Cables and an air hose rise through the middle of a robot's slewing joint. A fixed tube must keep them apart from the gears and grease around it. Heights count upward from the seat on the underside of the cast base.

- Seat: 116 mm across, with four M6 threads on a 92 circle and a 72 mm hole in the middle.
- Height 27 to 51: the fixed reducer's floor, bored 70.2; no grease may pass.
- Height 102 to 206: a gear with a 76 mm bore turns round the tube.
- Height 209 to 219: a lip seal for a 70 mm shaft, which turns with the turret at up to 145°/s. The turret is lowered over the tube, with the seal out of sight.
- Above the seal the turret's opening is 74 mm, up to height 232.
- The lines need 50 mm of free passage, and a plastic edge guard is pressed in below.
- 500 a year.

The tube carries hardly any load. It has to seal twice and leave room, so the work goes into its surface. It is turned from C45 hollow bar, induction-hardened to at least 45 HRC where the lip runs, ground there to 69.96, and blackened. Left soft, the steel would wear to a groove under the lip.

The bore is 62, which leaves a 4 mm wall and space for the edge guard. A flange of 110 x 10 lies against the seat from below and takes four M6 screws.

In the reducer's floor an O-ring of 2 mm cord sits in a groove with a 67 mm bottom. The gap to the 70.2 bore is 1.6 mm, so the cord is squeezed by a fifth. The wall under the groove is still 2.5 mm.

The tube ends 231 above the seat, 12 beyond the seal. Its tip tapers at 20° to about 66 mm, so that the unseen lip rides up instead of folding over.

The model, in CadQuery:

```python
"""Base tube. z points up; the seat is at z = -157, so a height in the brief is z + 157."""

import math
import cadquery as cq

CLEARANCE = {6: 6.6}
EDGE_BREAK = 0.5
TUBE_TAPER = 20

START, SEAT, END = -167, -157, 74
FLANGE, TUBE, BORE = 110, 69.96, 62
NOSE = 2  # the chamfer at the end
BASE_TUBE_RING = (67, 2, -118)


def slope(angle):
    return math.tan(math.radians(angle))


def tube_groove(bore, cord, z):
    """The groove of an O-ring round a tube: diameter, from, to."""
    return bore, z - 0.7 * cord, z + 0.7 * cord


# half section (r, z), with the edges broken
tube = (
    cq.Workplane("XZ")
    .polyline([
        (FLANGE / 2 - EDGE_BREAK, START),
        (FLANGE / 2, START + EDGE_BREAK),
        (FLANGE / 2, SEAT - EDGE_BREAK),
        (FLANGE / 2 - EDGE_BREAK, SEAT),
        (TUBE / 2, SEAT),
        (TUBE / 2, END - NOSE / slope(TUBE_TAPER)),
        (TUBE / 2 - NOSE, END),
        (BORE / 2 + EDGE_BREAK, END),
        (BORE / 2, END - EDGE_BREAK),
        (BORE / 2, START + EDGE_BREAK),
        (BORE / 2 + EDGE_BREAK, START),
    ])
    .close()
    .revolve(360, (0, 0, 0), (0, 1, 0))
)

bolts = (
    cq.Workplane("XY", origin=(0, 0, START))
    .polarArray(92 / 2, 45, 360, 4)
    .circle(CLEARANCE[6] / 2)
    .extrude(10)
)

bottom, z0, z1 = tube_groove(*BASE_TUBE_RING)
groove = (
    cq.Workplane("XY", origin=(0, 0, z0))
    .circle(bottom / 2 + 3)
    .circle(bottom / 2)
    .extrude(z1 - z0)
)

result = tube.cut(bolts).cut(groove)
```
